Oil at 40 MPa in a blind chamber 34.5 mm across lifts the ram of a hand press, which must push the lower die up by as much as 22.1 mm with 19.6 kN. In heights from the chamber's floor, with the ram down, a cylinder slid over it at assembly guides and seals it in a 25 mm H7 bore from 62 to 101 mm, a wiper's lip ends at 107.5 mm, and the die's cap has a 24 mm H7 socket with its mouth, chamfered 0.5 mm, at 108.5 mm and its floor at 120.5 mm, four radial M5 set screws at 113.5 mm, and an M6 screw's head, 10 mm across and 6 mm high, hanging from that floor. A return spring, 27.5 mm inside and 33.5 mm outside, stands 58 mm long under the cylinder and presses down with 155 to 252 N; pumped without dies, the ram must stop itself after 25 mm, its top meets electrolyte and ethanol, and 300 are needed a year.

A plain 25 mm ram nearly gives the force: 491 mm² × 40 MPa = 19.6 kN. The return spring takes 0.24 kN of that at 22.1 mm and leaves the die 19.4 kN, 1% short. For the full force the oil must go to 40.5 MPa, where the press's relief valve opens: 491 mm² × 40.5 MPa − 0.24 kN = 19.6 kN. I turn it from 42CrMo4, grind it and hard-chrome it 15 µm a side, which leaves 0.04 mm play in the cylinder and a hard surface for seal and wiper.

At the foot, a 33 mm flange carries the return spring and a 27 mm collar centres it. The collar ends at 37 mm, so it meets the cylinder after 62 − 37 = 25 mm. A land 16 mm across and 1 mm high keeps oil under the flange when the ram is right down.

The full diameter runs to 108 mm, just past the wiper's lip. Above that the ram is 1 mm thinner, so the seals slide over the cap's end without touching it. A neck of 20.5 mm takes the set screws, and a 12 mm pocket, 7 mm deep, the M6 screw's head. Where the two overlap is the weakest section: 19,600 N / 217 mm² = 90 MPa.

The part in CadQuery (millimetres):

```python
"""Ram. Its flange carries the return spring, and its collar meets the cylinder at full stroke if the dies are out.

The ram is drawn up from its foot, at z = 0. BLOCK_H, RAM_TOP and the names that end in _Z are heights from the bench,
14 mm under the chamber's floor.
"""

from math import radians, tan
import cadquery as cq

RUNNING = 0.04  # play, on the diameter
EDGE = 0.5  # chamfer
FINE_EDGE = 0.3
MOUTH = 2 * FINE_EDGE  # the pocket is countersunk this much over its size
UNDERCUT_DEPTH = 0.3  # DIN 509 E
UNDERCUT_W = 2.5
UNDERCUT_R = 0.6
UNDERCUT_ANGLE = 15
HARD_CHROME = 0.015  # a side
DRILL_POINT = 118
BLOCK_H = 121
PISTON_D = 25
CYLINDER_H = 45
CYLINDER_Z = BLOCK_H - CYLINDER_H
CHAMBER_DEPTH = 107
RAM_Z = BLOCK_H - CHAMBER_DEPTH
RAM_TOP = 134.5
CAP_SOCKET_D = 24  # under the ram's size, so that the seals pass over its neck untouched
RAM_D, RAM_END_D = (d - RUNNING - 2 * HARD_CHROME for d in (PISTON_D, CAP_SOCKET_D))  # as ground, before plating
RAM_SHANK_TO = 108  # at full size past the wiper's lip
RAM_LEAD_L = 1
RAM_LAND_D = 16
RAM_LAND_H = 1
RAM_FLANGE_D = 33
RAM_FLANGE_TO = 4
FULL_STROKE = 25  # with the dies out
RAM_COLLAR_D = 27
RAM_COLLAR_TO = CYLINDER_Z - FULL_STROKE - RAM_Z
RAM_NECK_D = 20.5
RAM_NECK_W = 5.5
RAM_POCKET_D = 12
RAM_POCKET = 7
CAP_SCREW_Z = 127.5


def point_length(d, angle=DRILL_POINT):
    """How far a drill's point runs ahead of the diameter d."""
    return d / 2 / tan(radians(angle / 2))


def turned(*corners):
    """A turned shape, from corners (diameter, z)."""
    points = [(d / 2, z) for d, z in corners]
    return cq.Workplane("XZ").polyline(points).close().revolve(360, (0, 0, 0), (0, 1, 0))


def rims(body, *circles):
    """The round edges at each (diameter, z)."""
    return body.edges("%CIRCLE").filter(
        lambda edge: any(abs(2 * edge.radius() - d) < 1e-3 and abs(edge.Center().z - z) < 1e-3 for d, z in circles)
    )


top, end = RAM_TOP - RAM_Z, RAM_SHANK_TO + RAM_LEAD_L
root = RAM_D - 2 * UNDERCUT_DEPTH
undercut_to = RAM_COLLAR_TO + UNDERCUT_W
ramp = UNDERCUT_DEPTH / tan(radians(UNDERCUT_ANGLE))

ram = turned(
    (0, 0),
    (RAM_LAND_D, 0),
    (RAM_LAND_D, RAM_LAND_H),
    (RAM_FLANGE_D, RAM_LAND_H),
    (RAM_FLANGE_D, RAM_FLANGE_TO),
    (RAM_COLLAR_D, RAM_FLANGE_TO),
    (RAM_COLLAR_D, RAM_COLLAR_TO),
    (root, RAM_COLLAR_TO),
    (root, undercut_to - ramp),
    (RAM_D, undercut_to),
    (RAM_D, RAM_SHANK_TO),
    (RAM_END_D, end),
    (RAM_END_D, top),
    (0, top),
)
ram = rims(ram, (RAM_FLANGE_D, RAM_LAND_H), (RAM_END_D, top)).chamfer(EDGE)
ram = rims(ram, (root, RAM_COLLAR_TO)).fillet(UNDERCUT_R)

neck = (
    cq.Workplane("XY", origin=(0, 0, CAP_SCREW_Z - RAM_Z - RAM_NECK_W / 2))
    .circle(CAP_SOCKET_D / 2)
    .circle(RAM_NECK_D / 2)
    .extrude(RAM_NECK_W)
)
pocket = turned(
    (0, top),
    (RAM_POCKET_D + MOUTH, top),
    (RAM_POCKET_D, top - FINE_EDGE),
    (RAM_POCKET_D, top - RAM_POCKET),
    (0, top - RAM_POCKET - point_length(RAM_POCKET_D)),
)

result = ram.cut(neck).cut(pocket)
```
